This is the robot's top cover and its control desk, 200 a year, used by people who stand half a metre in front with their eyes 1.6 m above the floor. It continues sheet panels that end 1,007 mm up, with a 1 mm gap; their outline is 550 mm wide and runs from 350 mm ahead of the base's middle, with 25 mm corners, to 282 behind it, with 80 mm corners. It holds a touchscreen from behind, with glass of 238 by 146 mm and an active area of 222.7 by 125.3, and four 22 mm controls (22.3 mm holes, 40 mm deep), one of them a stop button with a 40 mm head that gets struck; nothing may stand higher than 1,300 mm.

One large shell at 200 a year points to vacuum forming, here in ABS with a 3 mm wall. I form it in a hollow tool, so the outer face, which has to meet the panels, takes the tool's shape.

The desk slopes at 31 degrees. With the screen's middle 1,118 mm up, the user looks at it about 23 degrees off square. The crest ends at 1,166 mm, well under the limit.

The walls have 1 degree of draft and the desk's steep back 3. Edges are rounded 22 mm and the crest 24, because sheet thins most where it is drawn into a sharp corner.

The window is 223 by 126 mm, so it frames the active area and hides 7.5 to 10 mm of glass all round. Two controls stand on each side, 159 mm from the middle, where the stop button's head clears the glass by 20 mm. These openings are routed with the cap on an angle plate. The struck button will need a stiffening plate under it.

The model, in FreeCAD:

```python
"""Cap."""

import math
import FreeCAD as App
import Part
from FreeCAD import Vector

SIDES = (-1, 1)
BACK = Vector(0, 1, 0)
RIGHT = Vector(1, 0, 0)


def sin(angle):
    return math.sin(math.radians(angle))


def cos(angle):
    return math.cos(math.radians(angle))


def tan(angle):
    return math.tan(math.radians(angle))


def four(x, y):
    return [(a * x, b * y) for b in SIDES for a in SIDES]


def two(x, *rest):
    return [(s * x, *rest) for s in SIDES]


HALF_W, HALF_D, CORNER_R = 275, 282, 80
FRONT_Y, NOSE_R = -350, 25
WALL = 3
SEAM = 1
DRAFT = 1  # on the formed covers
PANEL_TOP = 1007
CAP_Z, SHOULDER_Z, CAP_EDGE_R = PANEL_TOP + SEAM, 1070, 22
CONSOLE_FOOT_Y, CONSOLE_BACK_Y, CONSOLE_SLOPE, CONSOLE_BACK_DRAFT = -264, -70, 31, 3
CONSOLE_CREST_R, CONSOLE_ROOT_R = 24, 8
CAP_SEAM_Y, CAP_SEAM_DEPTH = -246, 0.4
SCREEN_UP, SCREEN_W, SCREEN_H = 94, 223, 126  # its middle, measured up the slope; the window frames the 222.7 x 125.3 active area of a 10.1 inch 16:9 panel
CONTROL_X, CONTROL_V, CONTROL_HOLE = 159, 38, 22.3  # IEC 60947-5-1 hole for 22 mm controls
BREATHERS, BREATHER_D = [*two(258, -116), *two(258, -202), *two(150, -334)], 5

CONSOLE = App.Placement(
    Vector(0, CONSOLE_FOOT_Y + SCREEN_UP * cos(CONSOLE_SLOPE), SHOULDER_Z + SCREEN_UP * sin(CONSOLE_SLOPE)),
    App.Rotation(RIGHT, CONSOLE_SLOPE),
)


def rounded_chain(points, radii):
    """A closed outline whose corners have those radii (0: sharp)."""
    corners = []
    for i, (point, radius) in enumerate(zip(points, radii)):
        if not radius:
            corners.append((point, point, None))
            continue
        before = (points[i - 1] - point).normalize()
        after = (points[(i + 1) % len(points)] - point).normalize()
        half = before.getAngle(after) / 2
        start = point + before * (radius / math.tan(half))
        end = point + after * (radius / math.tan(half))
        middle = point + (before + after).normalize() * (radius / math.sin(half) - radius)
        corners.append((start, end, Part.Arc(start, middle, end).toShape()))
    edges = []
    for i, (start, end, arc) in enumerate(corners):
        edges.append(Part.LineSegment(corners[i - 1][1], start).toShape())
        if arc:
            edges.append(arc)
    return Part.Wire(edges)


def cap_plan(inset, z):
    """The cap's outline at that height, drawn in by the inset."""
    x, front, back = HALF_W - inset, FRONT_Y + inset, HALF_D - inset
    points = [Vector(-x, front, z), Vector(x, front, z), Vector(x, back, z), Vector(-x, back, z)]
    return rounded_chain(points, [NOSE_R - inset] * 2 + [CORNER_R - inset] * 2)


def cap_body(wall=0):
    """The cap with its console; with a wall, the room inside."""
    top, back = SHOULDER_Z - wall, CONSOLE_BACK_Y - wall / cos(CONSOLE_BACK_DRAFT)
    foot = CONSOLE_FOOT_Y + wall * tan(CONSOLE_SLOPE / 2)
    rise = (back - foot) / (1 / tan(CONSOLE_SLOPE) + tan(CONSOLE_BACK_DRAFT))
    crest = (back - rise * tan(CONSOLE_BACK_DRAFT), top + rise)
    drawn_in = (crest[1] - CAP_Z) * tan(DRAFT)
    body = Part.makeLoft([cap_plan(wall, CAP_Z), cap_plan(wall + drawn_in, crest[1])], True, True)

    side_view = [(FRONT_Y - 10, CAP_Z - 10), (HALF_D + 10, CAP_Z - 10), (HALF_D + 10, top), (back, top), crest, (foot, top), (FRONT_Y - 10, top)]
    outline = rounded_chain(
        [Vector(-HALF_W - 10, y, z) for y, z in side_view],
        [0, 0, 0, CONSOLE_ROOT_R + wall, CONSOLE_CREST_R - wall, CONSOLE_ROOT_R + wall, 0],
    )
    body = body.common(Part.Face(outline).extrude(RIGHT * (2 * (HALF_W + 10))))

    walls = [f for f in body.Faces if f.BoundBox.ZMin < CAP_Z + 1 < f.BoundBox.ZMax]
    rim = [e for f in walls for e in f.Edges if all(v.Z > top - 1 for v in e.Vertexes)]
    body = body.makeFillet(CAP_EDGE_R - wall, rim)

    for s in SIDES:  # a seam runs down each side from the console's foot
        along = Vector(-s * sin(DRAFT), 0, cos(DRAFT))
        across = along.cross(BACK)
        origin = Vector(s * (HALF_W - wall), CAP_SEAM_Y, CAP_Z) - along
        points = []
        for k in SIDES:
            points.append(origin + BACK * (k * (SEAM + wall / 2)))
            points.append(origin + across * (k * CAP_SEAM_DEPTH))
        groove = Part.Face(Part.makePolygon(points + points[:1]))
        body = body.cut(groove.extrude(along * (SHOULDER_Z - CAP_Z)))
    return body


def console_openings():
    x, y = SCREEN_W / 2, SCREEN_H / 2
    window = rounded_chain([Vector(-x, -y, 1), Vector(x, -y, 1), Vector(x, y, 1), Vector(-x, y, 1)], [3] * 4)
    openings = [Part.Face(window).extrude(Vector(0, 0, -WALL - 2))]
    for x, y in four(CONTROL_X, CONTROL_V):
        openings.append(Part.makeCylinder(CONTROL_HOLE / 2, WALL + 2, Vector(x, y, -WALL - 1)))
    return [o.transformed(CONSOLE.toMatrix()) for o in openings]


def cap_holes(body):
    """Breather holes in the rounded edges, drilled square to them."""
    holes = []
    for x, y in BREATHERS:
        line = Part.makeLine(Vector(x, y, CAP_Z + 1), Vector(x, y, SHOULDER_Z + 200))
        hit = max(body.common(line).Vertexes, key=lambda v: v.Z)
        point = hit.Point
        face = min(body.Faces, key=lambda f: f.distToShape(hit)[0])
        normal = face.normalAt(*face.Surface.parameter(point))
        holes.append(Part.makeCylinder(BREATHER_D / 2, WALL + 2.5, point + normal * 0.5, normal * -1))
    return holes


outside = cap_body()
cap = outside.cut(cap_body(WALL))
for tool in console_openings() + cap_holes(outside):
    cap = cap.cut(tool)

result = cap
Part.show(result)
```
